Design the rear half of the top cover for a rack-lifting robot, 2,000 a year. Heights are from the floor, the rest from the robot's centre.

A round load plate, radius 390, comes down over it to 258 mm. A drum of radius 320 rises and falls through its middle. The cover must come off with the plate down, even on a dead robot. It meets its front half at x 0, and the end cover and side panels at a height of 216 mm, where the body is an arc of radius 535 cut by flats at y ±408.

Two M5 standoffs end at 241 mm, at x 190, y ±372. The battery and electronics below need at least 15 cm² of vents near the tail. Dust falls on it, and people will lean on it, but it carries no other load.

The plate can't be lifted on a dead robot, so this half must slide out to the rear. Its top is at 254 mm, 4 mm under the lowered plate. The opening, radius 325, is cut off at x 0.5 and so open to the front, which lets the cover pass the drum. Both screws lie 418 mm from the centre, outside the plate, in dimples with flat floors at 244 mm.

A large, plain shell at 2,000 a year suits vacuum forming in ABS, about 3 mm thick. The sides lean 3 degrees to leave the tool. Both halves can be formed in one sheet and parted, so their edges match.

From radius 388 the top falls outward as a shallow cone, which stiffens the sheet. Eleven slots of 30 x 7 mm near the tail give about 22 cm² of vent. They are routed along with the opening and the screw holes.

CAD program (CadQuery, mm):

```python
"""Tail top."""

from math import hypot, radians, tan
import cadquery as cq


def four(x, y, centre=(0, 0)):
    """The corners of a rectangle, x and y to each side."""
    return [(centre[0] + a * x, centre[1] + b * y) for a in (1, -1) for b in (1, -1)]


LENGTH = 1116
PASS = {3: 3.4, 4: 4.5, 5: 5.5, 6: 6.6, 8: 9, 10: 11}  # clearance holes, ISO 273
WALL = 3
SKIN_R, SKIN_Y, CORNER_R = 535, 409, 30
SEAM_Z = 216
SHOULDER_Z = 224
TOP_Z = 254
CREST_R = 388
EDGE_R = 7
TOP_OPENING = 650
TOP_JOINT = 1
DIMPLE_D, DIMPLE_Z = 16, 244  # seats of the top's screws, outside the load plate
VENTS, VENT_L, VENT_W, VENT_R = [2.2 * k for k in range(-5, 6)], 30, 7, 500
POST_X = 190
POST_HEAD_Y = 372


def roof(inset):
    """All that lies under the top's flat and its shallow cone."""
    fall = (TOP_Z - SHOULDER_Z) / (SKIN_R - CREST_R)
    crest = CREST_R - inset * fall / 2
    section = (
        cq.Sketch()
        .polygon([
            (0, 0),
            (crest + 300, 0),
            (crest + 300, TOP_Z - inset - 300 * fall),
            (crest, TOP_Z - inset),
            (0, TOP_Z - inset),
            (0, 0),
        ])
        .vertices(">>X[-2]")
        .fillet(60 - inset)
    )
    return cq.Workplane("XZ").placeSketch(section).revolve(360, (0, 0, 0), (0, 1, 0))


def top_body(inset=0, below=30):
    """The solid top: a shallow cone on the robot's plan, with 3 degrees of draft, carried on below the seam."""
    grow = below * tan(radians(3)) - inset
    plan = (
        cq.Sketch()
        .circle(SKIN_R + grow)
        .rect(2 * LENGTH, 2 * (SKIN_Y - 1 + grow), mode="i")
        .clean()
        .vertices(">Y or <Y")
        .fillet(CORNER_R + grow)
    )
    body = (
        cq.Workplane("XY", origin=(0, 0, SEAM_Z - below))
        .placeSketch(plan)
        .extrude(TOP_Z - SEAM_Z + below + 1, taper=3)
        .intersect(roof(inset))
    )
    slope = body.faces("%CONE").sort(lambda f: f.Area())[-1]
    body = (
        slope.edges()
        .filter(lambda e: min(hypot(v.X, v.Y) for v in e.Vertices()) > CREST_R + 15)
        .fillet(EDGE_R - inset)
    )
    floor = DIMPLE_D + 2 * inset * tan(radians(22.5))
    dimple = cq.Solid.makeCone(floor / 2, floor / 2 + 12, 12)
    dimples = (
        cq.Workplane("XY", origin=(0, 0, DIMPLE_Z - inset))
        .pushPoints(four(POST_X, POST_HEAD_Y))
        .eachpoint(lambda loc: dimple.moved(loc), True)
    )
    return body.cut(dimples)


half = (
    cq.Workplane("XY")
    .box(LENGTH, LENGTH, TOP_Z, centered=(False, True, False))
    .translate((TOP_JOINT / 2, 0, SEAM_Z))
)
openings = (
    cq.Workplane("XY")
    .circle(TOP_OPENING / 2)
    .polarArray(VENT_R, VENTS[0], VENTS[-1] - VENTS[0], len(VENTS))
    .slot2D(VENT_L, VENT_W)
    .extrude(TOP_Z + 1)
)
screw_holes = (
    cq.Workplane("XY", origin=(0, 0, SEAM_Z))
    .pushPoints(four(POST_X, POST_HEAD_Y)[:2])
    .circle(PASS[6] / 2)
    .extrude(TOP_Z - SEAM_Z)
)

cover = top_body().cut(top_body(WALL)).intersect(half).cut(openings).cut(screw_holes)

result = cover
```
